This part fixes a kettle's connector and two boil-dry discs under the heater, and earths the heater. Datum: the connector's axis; z points away from the heater, whose face is at z = 0.1 mm.

- Heater: M4 screw bosses at (33.3, 0) and (-24.8, ±23.1), tops at z = 5.6.
- Discs: 21 mm across, centred at (0, ±19). Tongues seat at z = 0.8 on 2 mm rivets at (0, ±16.5). Free rims lie at z = 0 and must be pressed back 0.1 mm.
- Rods: 2.5 mm, at (0, ±28.3), moved up to 1.2 mm by the discs' outer rims.
- Nylon body: feet on z = 6.4, 1.6 mm thick, to be held down through 4.4 mm wide slots at (22.8, 0) and (-26, ±7).
- Earth ring: four legs, 2.4 x 0.6 mm, at radius 16.25 and 45° to the axes; shoulders at z = 2.6.
- Load: 30 N from a full kettle. Room: 80 x 80 mm.
- 1,000,000 a year.

The heater's bosses and the discs' seats lie at different heights, so I make the plate a shallow channel. Its flanges meet the bosses at z = 5.6 and its floor drops to z = 1.8. One strip of 0.8 mm galvanised steel does this in a progressive die, with bend radii of one thickness.

Four dimples, 1.7 mm high, reach the heater at z = 0.1. They stop the plate there, and so set the 0.1 mm by which the discs are pressed back. Two embossed seats, 1 mm high, bring the tongues to z = 0.8. Curved windows let the outer rims reach their rods.

The screw holes are 4.5 x 6 mm slots, to take up tolerance. Three lugs, 4 mm wide, are cut from the flanges, pass up through the body's feet and are folded flat over them, so no screws are needed. Four fitted slots, 2.6 x 0.8 mm, take the earth ring's legs for riveting.

CAD program (FreeCAD, mm):

```python
"""Carrier plate."""

from math import cos, radians, sin, tan
import FreeCAD as App
import Part
from FreeCAD import Vector

PLAY = 0.1
FOLD = 0.8  # inner radius of a lug that is folded after fitting, in thicknesses
SIDES = (-1, 1)
PLATE_T, FLOOR_Z, FLANGE_Z, BLADE_PRESS = 0.8, 1.8, 6.4, 0.1
FRONT_STEP_X, REAR_STEP_X, FRONT_X, REAR_X, EAR_X, REAR_EAR_X = 15.6, -18.8, 26.2, -28.8, 38.7, -31.2
FRONT_Y, REAR_Y, REAR_EDGE_Y, EAR_Y, EAR_ROOT = 34.7, 30.3, 13, 4.7, 3.5
FIXING_W, FIXING_L = 4.5, 6  # slots for M4 screws
FIXINGS = [(33.3, 0, 0), (-24.8, -23.1, 80), (-24.8, 23.1, 100)]  # x, y, angle
DIMPLES, DIMPLE_D, DIMPLE_H = [(11.1, 30), (-12, 27.6)], 1.4, FLOOR_Z - BLADE_PRESS  # kept clear of the bend and the edge
LUGS = [(22.8, 0), (-26, -7), (-26, 7)]
LUG_W, LUG_FOLD, LUG_RELIEF = 4, 2.8, 1  # folded right down on the foot
WINDOW_R, WINDOW_SWEEP = (5, 11.1), (33, 62)  # behind and ahead of the rod
SEAT_D, SEAT_H = 4.4, 1  # blade seats
BLADE_Y = 19
RIVET_OFF = -2.5
RIVET_D = 2
PAD_Z = 8
RING_SLOT = (2.6, 0.8)
EARTH_R = 16.25
EARTH_LEGS = (45, 135, 225, 315)


def polar(r, angle):
    return r * cos(radians(angle)), r * sin(radians(angle))


def rounded(corners):
    """A flat face from the corners (x, y, radius) of its outline."""
    points = [Vector(x, y, 0) for x, y, _ in corners]
    turns = []
    for i, (p, (_, _, r)) in enumerate(zip(points, corners)):
        back = (points[i - 1] - p).normalize()
        ahead = (points[(i + 1) % len(points)] - p).normalize()
        half = back.getAngle(ahead) / 2
        start = p + back * (r / tan(half))
        middle = p + (back + ahead).normalize() * (r / sin(half) - r)
        end = p + ahead * (r / tan(half))
        turns.append((r, start, middle, end))
    edges = []
    for i, (r, start, middle, end) in enumerate(turns):
        if r:
            edges.append(Part.Arc(start, middle, end).toShape())
        edges.append(Part.LineSegment(end, turns[(i + 1) % len(turns)][1]).toShape())
    return Part.Face(Part.Wire(edges))


def bent(path, t, radii, width, y=0):
    """A strip along the middle line (x, z) of its side view, with these inner radii at its square bends."""
    points = [Vector(px, pz, 0) for px, pz in path]
    ways = [(b - a).normalize() for a, b in zip(points, points[1:])]
    bends = [0] + [r + t / 2 for r in radii] + [0]
    left, right = [], []
    for p, before, after, r in zip(points, ways[:1] + ways, ways + ways[-1:], bends):
        turn = before.cross(after).z
        out = Vector(-before.y - after.y, before.x + after.x, 0) * (t / 2 / (1 + before.dot(after)))
        left.append((p.x + out.x, p.y + out.y, r - turn * t / 2))
        right.append((p.x - out.x, p.y - out.y, r + turn * t / 2))
    side = rounded(left + right[::-1])
    side.rotate(Vector(0, 0, 0), Vector(1, 0, 0), 90)
    side.translate(Vector(0, y - width / 2, 0))
    return side.extrude(Vector(0, width, 0))


def slot(length, width, height):
    """A slot along x with round ends, length over all."""
    r = width / 2
    x = length / 2 - r
    edges = [
        Part.LineSegment(Vector(-x, -r, 0), Vector(x, -r, 0)).toShape(),
        Part.Arc(Vector(x, -r, 0), Vector(x + r, 0, 0), Vector(x, r, 0)).toShape(),
        Part.LineSegment(Vector(x, r, 0), Vector(-x, r, 0)).toShape(),
        Part.Arc(Vector(-x, r, 0), Vector(-x - r, 0, 0), Vector(-x, -r, 0)).toShape(),
    ]
    return Part.Face(Part.Wire(edges)).extrude(Vector(0, 0, height))


PLATE_PATH = [(REAR_EAR_X - 1, FLANGE_Z - PLATE_T / 2), (REAR_STEP_X, FLANGE_Z - PLATE_T / 2), (REAR_STEP_X, FLOOR_Z + PLATE_T / 2),
              (FRONT_STEP_X, FLOOR_Z + PLATE_T / 2), (FRONT_STEP_X, FLANGE_Z - PLATE_T / 2), (EAR_X + 1, FLANGE_Z - PLATE_T / 2)]
PLATE_HALF = [(EAR_X, EAR_Y, 1.5), (FRONT_X + EAR_ROOT, EAR_Y, 0.5), (FRONT_X, EAR_Y + EAR_ROOT, 0.5), (FRONT_X, FRONT_Y, 4),
              (FRONT_STEP_X - 2, FRONT_Y, 0), (REAR_STEP_X + 2, REAR_Y, 0), (REAR_STEP_X - 2, REAR_Y, 0), (REAR_EAR_X, REAR_Y - 1, 4), (REAR_X, REAR_EDGE_Y, 3)]
PLATE_OUTLINE = PLATE_HALF + [(x, -y, r) for x, y, r in reversed(PLATE_HALF)]
LUG_ROOT, LUG_CUT = 1.5 * PLATE_T, 6.2  # from the lug to where its bend starts; length of its window
RIVET_Y = BLADE_Y + RIVET_OFF


def window():
    """The window in which a blade's rim meets its rod."""
    inner, outer = WINDOW_R
    first, last = 90 - WINDOW_SWEEP[1], 90 + WINDOW_SWEEP[0]
    middle = (first + last) / 2
    centre = Vector(0, BLADE_Y, 0)
    a, b, c = [centre + Vector(*polar(inner, angle), 0) for angle in (first, middle, last)]
    d, e, f = [centre + Vector(*polar(outer, angle), 0) for angle in (last, middle, first)]
    edges = [
        Part.Arc(a, b, c).toShape(),
        Part.LineSegment(c, d).toShape(),
        Part.Arc(d, e, f).toShape(),
        Part.LineSegment(f, a).toShape(),
    ]
    solid = Part.Face(Part.Wire(edges)).extrude(Vector(0, 0, FLANGE_Z))
    upright = [edge for edge in solid.Edges if abs(edge.tangentAt(edge.FirstParameter).z) > 0.99]
    return solid.makeFillet(PLATE_T / 2, upright)


top = FLOOR_Z + PLATE_T
embosses = [(x, s * y, DIMPLE_D, DIMPLE_H) for x, y in DIMPLES for s in SIDES] + [(0, s * RIVET_Y, SEAT_D, SEAT_H) for s in SIDES]

plate = bent(PLATE_PATH, PLATE_T, [PLATE_T] * 4, 80).common(
    rounded(PLATE_OUTLINE).extrude(Vector(0, 0, 50))
)

for x, y, d, h in embosses:
    plate = plate.fuse(Part.makeCone(d / 2, d / 2 + h, h, Vector(x, y, FLOOR_Z - h)))
    plate = plate.cut(Part.makeCone(d / 2, d / 2 + h, h, Vector(x, y, top - h)))

for x, y, angle in FIXINGS:
    fixing = slot(FIXING_L, FIXING_W, FLANGE_Z)
    fixing.rotate(Vector(0, 0, 0), Vector(0, 0, 1), angle)
    fixing.translate(Vector(x, y, 0))
    plate = plate.cut(fixing)

blade_window = window()
plate = plate.cut(blade_window).cut(blade_window.mirror(Vector(0, 0, 0), Vector(0, 1, 0)))

for s in SIDES:
    plate = plate.cut(Part.makeCylinder((RIVET_D + PLAY) / 2, FLANGE_Z, Vector(0, s * RIVET_Y, 0)))

slot_x, slot_y = RING_SLOT[1] / 2, RING_SLOT[0] / 2
for angle in EARTH_LEGS:
    r = EARTH_R - PLAY / 2
    earth_slot = rounded([
        (r - slot_x, -slot_y, 2 * PLAY),
        (r + slot_x, -slot_y, 2 * PLAY),
        (r + slot_x, slot_y, 2 * PLAY),
        (r - slot_x, slot_y, 2 * PLAY),
    ]).extrude(Vector(0, 0, FLANGE_Z))
    earth_slot.rotate(Vector(0, 0, 0), Vector(0, 0, 1), angle)
    plate = plate.cut(earth_slot)

for x, y in LUGS:
    corner = Vector(x + LUG_ROOT - LUG_CUT, y - LUG_W / 2 - LUG_RELIEF, 0)
    plate = plate.cut(Part.makeBox(LUG_CUT, LUG_W + 2 * LUG_RELIEF, FLANGE_Z, corner))

# each lug rises through a foot and is folded onto it
for x, y in LUGS:
    z = FLANGE_Z - PLATE_T / 2
    fold_z = PAD_Z + PLATE_T / 2
    lug_path = [(x + LUG_ROOT + 1, z), (x, z), (x, fold_z), (x + LUG_FOLD, fold_z)]
    plate = plate.fuse(bent(lug_path, PLATE_T, [PLATE_T, FOLD * PLATE_T], LUG_W, y))

result = plate.removeSplitter()
Part.show(result)
```
